We need the piece between a gripper and whatever carries it, 150 a year. It stays bolted on while the gripper is taken off from outside. Heights count from the mounting face.

- Arm: ISO 9409-1-50-4-M6, with a 31.5 mm recess and a 6 mm dowel.
- Bench column instead: the same recess, with four M5 threads at 10 mm radius.
- Gripper shell: 62 mm bore, 6.5 mm deep to an inner lip. Radial M3 countersunk screws at height 3.6 mm, at 256°, 16°, 76° and 196°. The lip has a 3.1 mm hole at 26.5 mm radius and 166°, for seating one way round only.
- Load: 100 N sideways, 135 mm up.
- Dry room.

Both carriers share the 31.5 mm recess, so one turned disc with a 3 mm spigot serves both, and each gets its own ring of holes. It is 6061, turned for the two fits and then drilled and milled. The rim is 61.94 mm across, 0.06 mm under the shell's bore.

All screw heads must sink below the lip. The M6 heads go into 10.5 mm bores 4.2 mm deep, which leaves 2.3 mm under them; the M5 screws are countersunk. I place the arm's dowel at 271° and its screws 45° either side and onward, which keeps them clear of the radial threads.

The knock makes 13.5 N m. In the worst direction one M3 screw takes 0.58 × 13.5 / 0.031 = about 250 N, which is light. The threads run 7 mm into the rim. A reamed 3 mm hole, 3.8 mm deep with a shoulder, holds a pressed pin for the lip's hole.

The model, in CadQuery:

```python
"""Arm adapter."""

from math import cos, radians, sin, tan
import cadquery as cq


def polar(radius, angle, about=(0, 0)):
    return about[0] + radius * cos(radians(angle)), about[1] + radius * sin(radians(angle))


PITCH = {1.6: 0.35, 2: 0.4, 2.5: 0.45, 3: 0.5, 5: 0.8, 10: 0.75}
CLEAR = {1.6: 1.8, 2: 2.2, 2.5: 2.9, 3: 3.4, 5: 5.5, 6: 6.6}
SINK = {2: 3.9, 2.5: 5.7, 3: 5.9, 5: 11.3}  # countersinks
LEAD_IN, REAM_STOCK, REAM_ROOM = 0.3, 0.2, 0.6
POINT = tan(radians(20))  # height of a 140 degree drill point per radius
HEAD_SCREW_R = 10
BASE_Z = 57
ISO_PCD, ISO_PILOT_D, ISO_PILOT_H, ISO_DOWEL, ISO_BORE, ISO_SINK = 50, 31.5, 3, 6, 10.5, 4.2  # ISO 9409-1-50-4-M6 with DIN 7984 screws
REGISTER_D = 62
LIP_Z = (63.5, 66)
REGISTER_PLAY = 0.06
ADAPTER_SCREW_ANGLE = 256
ADAPTER_SCREW_Z = 60.6
WALL_THREAD = 7
DOWEL_ANGLE = ADAPTER_SCREW_ANGLE + 15
KEY_AT = polar(26.5, ADAPTER_SCREW_ANGLE - 90)
KEY_D = 3
KEY_SINK = 3.8


def tap_drill(size, depth):
    """Diameter and full depth of the drilling under a blind thread."""
    return round(size - PITCH[size], 2), depth + 1.6 * PITCH[size]


def tapped(radius, z, size, depth):
    """Cutter for a blind threaded hole that runs inward along X from the given radius."""
    core, deep = tap_drill(size, depth)
    return (
        cq.Workplane("XZ", origin=(0, 0, z))
        .polyline([
            (radius, 0),
            (radius, size / 2),
            (radius - depth, size / 2),
            (radius - depth, core / 2),
            (radius - deep, core / 2),
            (radius - deep - POINT * core / 2, 0),
        ])
        .close()
        .revolve(360, (0, 0), (1, 0))
    )


ADAPTER_T = LIP_Z[0] - BASE_Z
FIT_R = (REGISTER_D - REGISTER_PLAY) / 2
PILOT_R = (ISO_PILOT_D - REGISTER_PLAY) / 2
ADAPTER_OUTLINE = [(0, -ISO_PILOT_H), (PILOT_R - 0.5, -ISO_PILOT_H), (PILOT_R, 0.5 - ISO_PILOT_H), (PILOT_R, 0), (FIT_R, 0),
                   (FIT_R, ADAPTER_T - 0.5), (FIT_R - 0.5, ADAPTER_T), (0, ADAPTER_T)]
ADAPTER_SCREW_ANGLES = [ADAPTER_SCREW_ANGLE + a for a in (0, 120, 180, 300)]  # the last two face the first two


def make_arm_adapter():
    adapter = (
        cq.Workplane("XZ")
        .polyline(ADAPTER_OUTLINE)
        .close()
        .revolve(360, (0, 0), (0, 1))
        .faces(">Z")
        .workplane(origin=(0, 0, ADAPTER_T))
        .polarArray(ISO_PCD / 2, DOWEL_ANGLE + 45, 360, 4)
        .cboreHole(CLEAR[6], ISO_BORE, ISO_SINK)
        .pushPoints([polar(ISO_PCD / 2, DOWEL_ANGLE)])
        .hole(ISO_DOWEL)
        # The drilling goes on beyond the reamer and leaves a small shoulder.
        .pushPoints([KEY_AT])
        .cskHole(KEY_D, KEY_D + 2 * LEAD_IN, 90, depth=KEY_SINK)
        .pushPoints([KEY_AT])
        .hole(KEY_D - REAM_STOCK, KEY_SINK + REAM_ROOM)
        .polarArray(HEAD_SCREW_R, 0, 360, 4)
        .cskHole(CLEAR[5], SINK[5], 90)
    )
    screw = tapped(FIT_R, ADAPTER_SCREW_Z - BASE_Z, 3, WALL_THREAD)
    for angle in ADAPTER_SCREW_ANGLES:
        adapter = adapter.cut(screw.rotate((0, 0, 0), (0, 0, 1), angle))
    return adapter


result = make_arm_adapter()
```
